- Lid of a greased gear room on the side of a robot's hand. It also steadies the two gears inside.
- The housing's face is flat and round-ended, 246 × 140 mm. Behind it are two overlapping 116 mm rooms, centred 106 mm apart on the long centre line.
- On each centre a ball bearing, 37 mm outside and 7 mm wide, sits just beyond the face. The lid holds its outer ring.
- Each gear shaft ends 9.5 mm beyond the face and must turn freely.
- Tooth force: 0.6 kN peak, reversing.
- Fresh grease goes in, and old grease comes out, from outside.
- Spatter and water outside; no leaks.
- 600 a year.

The gears stay in mesh only if the bearing seats keep their 106 mm spacing, so both are bored in one set-up in 6061-T6 plate. A casting would need the same machining.

Thickness follows from what lies behind. A 7 mm seat and a 3.5 mm relief give the shaft ends 10.5 mm, 1 mm more than they need. Another 3.5 mm closes the outside, which makes 14 mm. The relief is 32 mm across, so a shoulder stays behind each outer ring.

The outline repeats the housing's face. Eight M5 screws stand on the rim at a 64 mm radius, outside the 58 mm rooms, with sunk heads. Screws alone would let the lid shift by their play, so two 8 mm pin holes, 112 mm apart, locate it.

Two M10 threads go through for grease, one near the middle and one near the rear end. A nipple closes the first and a screw plug the second. The flat rim has no groove for a seal and would leak if laid dry, so the lid goes on with anaerobic liquid gasket.

The model, in FreeCAD:

```python
"""Cheek cover. The housing's face is at y = 108 and the lid's outside at y = 122; x points forward, with the gears' axes at x = 0 and 106."""

import math

import FreeCAD as App
import Part
from FreeCAD import Vector


def polar(radius, angle, centre=(0, 0)):
    return (centre[0] + radius * math.cos(math.radians(angle)), centre[1] + radius * math.sin(math.radians(angle)))


def both_sides(half):
    return half + [(p[0], -p[1], *p[2:]) for p in reversed(half)]


LEAD_IN = 0.8
K6 = 0.006
CLEAR = {3: 3.4, 4: 4.5, 5: 5.5, 6: 6.6, 8: 9, 10: 11, 12: 13.5, 16: 17.5, 20: 22}
SINK = {5: (10, 6), 6: (11, 7), 8: (14.5, 9), 10: (17.5, 11), 12: (20, 13), 16: (26, 17)}
DOWEL_D, DOWEL_DEEP = 8, 9  # ISO 8734
GEAR_MODULE, GEAR_TEETH = 2, 53
CROSS_AT = (GEAR_MODULE * GEAR_TEETH, 0)
HOUSING_FACE = 108
CHEEK = 140
CHEEK_SCREWS = [polar(64, a) for a in (90, 150, 210, 270)] + [polar(64, a, CROSS_AT) for a in (270, 310, 50, 90)]
CHEEK_DOWELS = both_sides([(CROSS_AT[0] / 2, 56)])
THICKNESS = 14
NIPPLE = (CROSS_AT[0] / 2, -12)
OUTLET = (-42, 0)
OUTSIDE = HOUSING_FACE + THICKNESS


def point(level, spot=(0, 0)):
    return Vector(spot[0], level, spot[1])


def bore(d, start, end, spot):
    """A cylinder along y, from one level to another."""
    return Part.makeCylinder(d / 2, end - start, point(start, spot), Vector(0, 1, 0))


def cheek_outline():
    r, x = CHEEK / 2, CROSS_AT[0]
    a, b = point(HOUSING_FACE, (0, -r)), point(HOUSING_FACE, (0, r))
    c, d = point(HOUSING_FACE, (x, r)), point(HOUSING_FACE, (x, -r))
    return Part.Face(Part.Wire([
        Part.Arc(a, point(HOUSING_FACE, (-r, 0)), b).toShape(),
        Part.LineSegment(b, c).toShape(),
        Part.Arc(c, point(HOUSING_FACE, (x + r, 0)), d).toShape(),
        Part.LineSegment(d, a).toShape()]))


cover = cheek_outline().extrude(Vector(0, THICKNESS, 0))

# bearing seats and shaft end reliefs
seat = 37 - K6
for spot in [(0, 0), CROSS_AT]:
    cover = cover.cut(bore(seat, HOUSING_FACE, HOUSING_FACE + 7, spot))
    cover = cover.cut(Part.makeCone(seat / 2 + LEAD_IN, seat / 2, LEAD_IN, point(HOUSING_FACE, spot), Vector(0, 1, 0)))
    cover = cover.cut(bore(32, HOUSING_FACE, HOUSING_FACE + 7 + 3.5, spot))

# dowels
for spot in CHEEK_DOWELS:
    cover = cover.cut(bore(DOWEL_D, HOUSING_FACE, HOUSING_FACE + DOWEL_DEEP, spot))
    cover = cover.cut(bore(DOWEL_D - 0.2, HOUSING_FACE, HOUSING_FACE + DOWEL_DEEP + 1, spot))

# screws
sink_d, sink_depth = SINK[5]
for spot in CHEEK_SCREWS:
    cover = cover.cut(bore(CLEAR[5], HOUSING_FACE, OUTSIDE, spot))
    cover = cover.cut(bore(sink_d, OUTSIDE - sink_depth, OUTSIDE, spot))

# grease ports
for spot in [NIPPLE, OUTLET]:
    cover = cover.cut(bore(10, HOUSING_FACE, OUTSIDE, spot))

result = cover.removeSplitter()
Part.show(result)
```
